Each arm of a folding drone swings on one pin, worked by hand at every set-up and outdoors in all weathers.

Requirements, measured from the middle of the hinge along its axis:
- The arm's aluminium lug has a 5 mm bore and reaches 17.5 mm to either side.
- Outside it, on each side, a bronze bush with a 5 mm bore sits in a bracket ear. The ears' outer faces are 22.5 mm from the middle.
- At full thrust the arm pulls on the pin with 1.7 kN, square to it and shared by the two ears.
- The pin must stay in place under the rotors' vibration, yet come out in a depot with hand tools so that an arm can be changed.
- It goes in from one side, through bores that must not be scored.
- 900 a year.

The pin has to slide through 5 mm bores, carry 1.7 kN and resist rust and wear. I turn it from 420 stainless, harden it and grind it to 4.96 mm.

Each ear takes 850 N. Over the pin's 19.3 mm² that is 44 MPa in shear. If the lug bore on the pin only at its ends, the load would pass to the bush over about 2.5 mm and add some 180 MPa of bending. But the pin is loose in the lug, so I reckon with the worst case, an even load along it: 850 N times (20 - 8.75) mm, over a section modulus of 12 mm³, is about 800 MPa. Hardened 420 yields at some 1,350 MPa, so the pin holds, but only if it is hardened.

A head would fix the side from which the pin comes out, and a thread could shake loose. Instead there is a groove near each end for a stock DIN 6799 clip. The grooves are 4 mm in diameter and 0.8 mm wide, and start 22.65 mm from the middle. They therefore lie outside the ears, where the pin carries no bending. With clips 0.7 mm thick, the pin has 0.25 mm of play at each end.

The pin is 51 mm long, so 2 mm of steel remains beyond each groove. Chamfers of 0.4 mm lead it through the bushes.

The part in CadQuery (millimetres):

```python
"""Hinge pin."""

import cadquery as cq

RUN = 0.04
LEAD_IN = 0.4
SIDES = (1, -1)
BRACKET_W = 45
PIN_D = 5
PIN_GROOVE = 4
CLIP_T, PIN_PLAY = 0.7, 0.15  # DIN 6799


def pivot_pin(d, groove, grip):
    """Hardened and ground; each groove takes a DIN 6799 clip."""
    near, far = grip / 2 + PIN_PLAY, grip / 2 + PIN_PLAY + CLIP_T + 0.1
    pin = (
        cq.Workplane("XY")
        .circle((d - RUN) / 2)
        .extrude((grip + 6) / 2, both=True)
        .faces("<Z or >Z")
        .edges()
        .chamfer(LEAD_IN)
    )
    for s in SIDES:
        ring = (
            cq.Workplane("XY", origin=(0, 0, min(s * near, s * far)))
            .circle(d)
            .circle(groove / 2)
            .extrude(far - near)
        )
        pin = pin.cut(ring)
    return pin


result = pivot_pin(PIN_D, PIN_GROOVE, BRACKET_W)
```
